- Joins a handle to a valve's shaft, and serves as the key for its adjusting screw.
- Datum: the valve's mounting face, under a 3 mm panel. Reach forward: 35 mm at most.
- Shaft: 10 mm, ending at 15.5 mm. Flats at 75° and 165°, 4.2 mm from the axis, have dimples for M4 cone-point screws at 10.7 mm.
- Needle port: mouth at 18.8 mm, 2.5 mm off the axis. A syringe must reach it.
- Adjusting screw: 21 mm collar, front at 4.5 mm, with four notches 3 mm wide and 1.5 mm deep, 90° apart. Normally clear; engaged by sliding the knob back.
- Handle: at 0°, 22 mm forward. Its 14.4 mm foot stands 19.8 mm from the axis; its M6 screw projects 8 mm.
- Legend film: 38.4 × 28.2 mm ring, 0.25 mm thick, on the front.
- Load: 150 N at 39.7 mm radius.
- The rest of the valve weighs 485 g; limit 600 g.
- Solvent splashes. 3,000 a year.

Weight decides the material. The knob's 17 cm³ weighs 46 g in aluminium; in steel it would be 134 g and take the valve to about 620 g. It is turned from bar, milled, drilled and nickel plated.

The needle port lies 11.2 mm behind the knob's front, so the front is a cup, 23 mm across. That leaves 9 mm of room round the needle's axis for a syringe.

The 42 mm rim has a flat for the handle. Between flat and cup is 8.3 mm of metal, so the M6 screw's 8 mm does not reach into the cup. The handle's push tips it about the edge of the flat, which is 14 mm wide, with 150 × 19.9 = 2,980 N mm, or about 2,980 / 7.0 = 430 N in the screw.

Behind the rim a 21 mm hub carries the two set screws, 7.7 mm in front of the panel, where a key can reach them. Two tabs, 2.8 mm wide, end the hub 1 mm clear of the collar. With the set screws slack, the knob slides back 2.5 mm and turns the adjuster. A 0.3 mm recess protects the legend's edges.

CAD program (CadQuery, mm):

```python
"""Knob. With its set screws slack it slides back, and its two tabs turn the adjusting screw.

z = 0 is the knob's front face, 30 mm forward of the valve's mounting face; z points forward.
"""

import cadquery as cq

EDGE = 0.3
NOTCH_DEPTH = 1.5
SHAFT_D = 10
FLAT_ANGLES = (75, 165)
KNOB_D = 42
KNOB_L = 15.5
KNOB_FLAT_R = 19.8
CUP_D, CUP_DEPTH, CUP_CHAMFER, WELL_D, WELL_DEPTH = 23, 13.5, 1, 12, 1.5
HUB_D, HUB_L, TAB_W = 21, 7.5, 2.8
SET_SCREW_D = 4
SET_SCREW_AT = 19.3
LEGEND_D = 38.8
LEGEND_BORE = 27.8
LEGEND_DEPTH = 0.3
HANDLE_AT = 8
HANDLE_SCREW_D = 6

hub = (
    cq.Workplane("XY")
    .circle(HUB_D / 2)
    .extrude(-(KNOB_L + HUB_L + NOTCH_DEPTH))
    .faces("<Z")
    .edges()
    .chamfer(EDGE)
)
notches = (
    cq.Workplane("XY", origin=(0, 0, -KNOB_L - HUB_L))
    .rarray(1, HUB_D + TAB_W, 1, 2)
    .rect(KNOB_D, HUB_D)
    .extrude(-NOTCH_DEPTH)
)
legend = cq.Workplane("XY").circle(LEGEND_D / 2).circle(LEGEND_BORE / 2).extrude(-LEGEND_DEPTH)

knob = (
    cq.Workplane("XY")
    .circle(KNOB_D / 2)
    .extrude(-KNOB_L)
    .faces("|Z")
    .edges()
    .chamfer(EDGE)
    .union(hub)
    .cut(notches)
    .faces(">Z")
    .workplane(origin=(0, 0, 0))
    .cboreHole(SHAFT_D, WELL_D, CUP_DEPTH + WELL_DEPTH)
    .faces(">Z")
    .workplane(origin=(0, 0, 0))
    .hole(CUP_D, CUP_DEPTH)
)
knob = knob.faces(">Z").edges(cq.selectors.RadiusNthSelector(0)).chamfer(CUP_CHAMFER)
knob = (
    knob.faces(cq.selectors.NearestToPointSelector((0, 0, -CUP_DEPTH)))
    .edges(cq.selectors.RadiusNthSelector(0))
    .chamfer(EDGE)
)
knob = knob.cut(legend)

handle_seat = cq.Workplane("YZ", origin=(KNOB_FLAT_R, 0, -HANDLE_AT))
knob = knob.cut(handle_seat.rect(KNOB_D, KNOB_D).extrude(KNOB_D))
knob = knob.cut(handle_seat.circle(HANDLE_SCREW_D / 2).extrude(-KNOB_FLAT_R))

set_screw = (
    cq.Workplane("YZ", origin=(HUB_D / 2, 0, -SET_SCREW_AT))
    .circle(SET_SCREW_D / 2)
    .extrude(-((HUB_D - SHAFT_D) / 2 + 1))
)
for angle in FLAT_ANGLES:
    knob = knob.cut(set_screw.rotate((0, 0, 0), (0, 0, 1), angle))

result = knob
```
